A six-axis arm stands on a 5 mm steel tray that spans 456 mm between two upright cheeks, and the tray alone is too soft for it. Design the reinforcement under the tray. The arm's foot, 12 mm thick, is held from above by four M8 × 25 screws on a 132 mm circle, at 45° to the tray's length, and located by two 6 mm dowels on the same circle, on the line from cheek to cheek; the arm tilts its foot with up to 200 N m in any direction. Twenty a year, in humid air.

Nuts under the tray would be awkward to hold, so the reinforcement carries the threads itself. The 25 mm screws pass 12 mm of foot and 5 mm of tray, which leaves 8 mm of thread in a 10 mm plate.

The plate is 130 mm wide and 436 mm long, so it reaches to within 10 mm of each cheek and carries the arm's moment out to them. With the arm leaning sideways, half of the 200 N m bends each side: 100 N m on 130 × 10²/6 = 2,167 mm³ gives 46 MPa, even without the tray's help.

S235 is cut by laser and welded to the tray. The four threads and the two dowel holes are drilled, tapped and reamed, as a laser edge is too rough for them. Against the humid air, plate and tray are painted together after welding, with these six holes plugged. The dowels are pressed in here and stand up through the tray, so the arm comes back to the same place after service.

CAD program (build123d, mm):

```python
"""Doubler. Its underside is z = 0 and y runs from cheek to cheek; the arm's axis stands at x = -137, y = 0."""

import math
from build123d import *

X = Vector(1, 0, 0)
Z = Vector(0, 0, 1)
CUT = Mode.SUBTRACT
SIDES = (-1, 1)
CHEEK_Y = 228
CHEEK_TOP = 934
TRAY_T = 5
DOUBLER_T, FOOT_DOWEL = 10, (6, 24)
BASE_AT = (-137, 0, CHEEK_TOP + TRAY_T)
FOOT_CIRCLE = 132


def outline(points, plane=Plane.XY, radius=0):
    """A closed sketch through the points, its corners rounded if a radius is given."""
    with BuildSketch(plane) as sketch:
        Polygon(*points, align=None)
        if radius:
            fillet(sketch.vertices(), radius)
    return sketch.sketch


def block(xs, ys, zs, mode=Mode.ADD, radius=0):
    """A block between the given limits, its upright edges rounded if a radius is given."""
    (x0, x1), (y0, y1), (z0, z1) = sorted(xs), sorted(ys), sorted(zs)
    extrude(outline([(x0, y0), (x1, y0), (x1, y1), (x0, y1)], Plane.XY.offset(z0), radius), z1 - z0, dir=Z, mode=mode)


def about(width, middle=0):
    return middle - width / 2, middle + width / 2


def rods(d, starts, way, length, mode=Mode.ADD):
    """Round bosses that run from each start along the way."""
    with Locations(*[Plane(start, z_dir=way).location for start in starts]):
        Cylinder(d / 2, length, align=(Align.CENTER, Align.CENTER, Align.MIN), mode=mode)


def holes(d, starts, way, depth):
    rods(d, starts, way, depth, CUT)


def polar(radius, angle, z=0):
    return Vector(radius * math.cos(math.radians(angle)), radius * math.sin(math.radians(angle)), z)


def spaced(count, half_step=False):
    return [360 / count * (k + half_step / 2) for k in range(count)]


def bolt_circle(d, count, z, half_step=False):
    return [polar(d / 2, angle, z) for angle in spaced(count, half_step)]


FOOT_BOLTS = [Vector(*BASE_AT[:2]) + spot for spot in bolt_circle(FOOT_CIRCLE, 4, 0, True)]
FOOT_DOWELS = [polar(FOOT_CIRCLE / 2, s * 90) for s in SIDES]

with BuildPart() as doubler:
    block(about(130, BASE_AT[0]), about(2 * CHEEK_Y - 20), (0, DOUBLER_T), radius=10)
    holes(8, FOOT_BOLTS, Z, DOUBLER_T)
    holes(FOOT_DOWEL[0], [spot + BASE_AT[0] * X for spot in FOOT_DOWELS], Z, DOUBLER_T)

result = doubler.part
```
